- One stands under each corner of a tile cutter's sheet-steel base. It keeps the steel off the floor, stops it sliding, and covers the sharp corner.
- The base's sides are upright, 2 mm thick, and meet at 90 degrees. At the corner they are open: each side ends 2.5 mm short of the outer corner point.
- The rim must sit 5 mm above the floor. The sides are flat from there up to 26 mm above the floor, where they bend into the deck.
- Load: up to 250 N down on one foot, when the user leans on the handle over a heavy tile.
- Wet grit, tile dust, indoors and out.
- Fitted by hand without tools; must stay on when the cutter is lifted.
- 80,000 a year.

EPDM rubber grips the floor, stands water, and can hold itself on, so no screw or glue is needed. The foot is an L-shaped shoe, 36 mm along each leg, with a slit that takes the rim. The slit is 1.4 mm wide for a 2 mm sheet, which squeezes the rubber 0.3 mm a side, and it grips 18 mm of height. At 23 mm tall, the shoe ends 3 mm below the bend.

The slit's floor is 5 mm above the ground and sets the rim's height. Under 250 N the two rims press on it with about 2 MPa, and the whole footprint spreads this to about 0.55 MPa on the floor. How much it settles needs a test.

The outer wall wraps round the open corner and hides all but the top of the gap. Compression moulding suits it: both walls are 2.8 mm thick, and the slit is open at the top, so the core pulls straight out.

The model, in FreeCAD:

```python
"""Corner foot. An L-shaped shoe whose slit grips the tray's rim; the tray's corner is at the origin."""

import FreeCAD as App
import Part
from FreeCAD import Vector

SHEET = 2
RIM_Z = 5
FOOT_L, FOOT_H, FOOT_WALL, FOOT_R = 36, 23, 2.5, 4
SQUEEZE = 0.3  # a side, of rubber pushed onto metal


def band(inset, r, z=0):
    start = FOOT_WALL - FOOT_L
    side = -inset - start
    block = Part.makeBox(side, side, FOOT_H, Vector(start, start, z))
    middle = Vector(-inset, -inset, z + FOOT_H / 2)
    corner = [e for e in block.Edges if (e.CenterOfMass - middle).Length < 1e-6]
    return block.makeFillet(r, corner)


foot = band(-FOOT_WALL, FOOT_R).cut(band(SHEET + FOOT_WALL, 1))  # inner wall
slit = band(SQUEEZE, 0.5, RIM_Z).cut(band(SHEET - SQUEEZE, 0.5, RIM_Z))

result = foot.cut(slit)
Part.show(result)
```
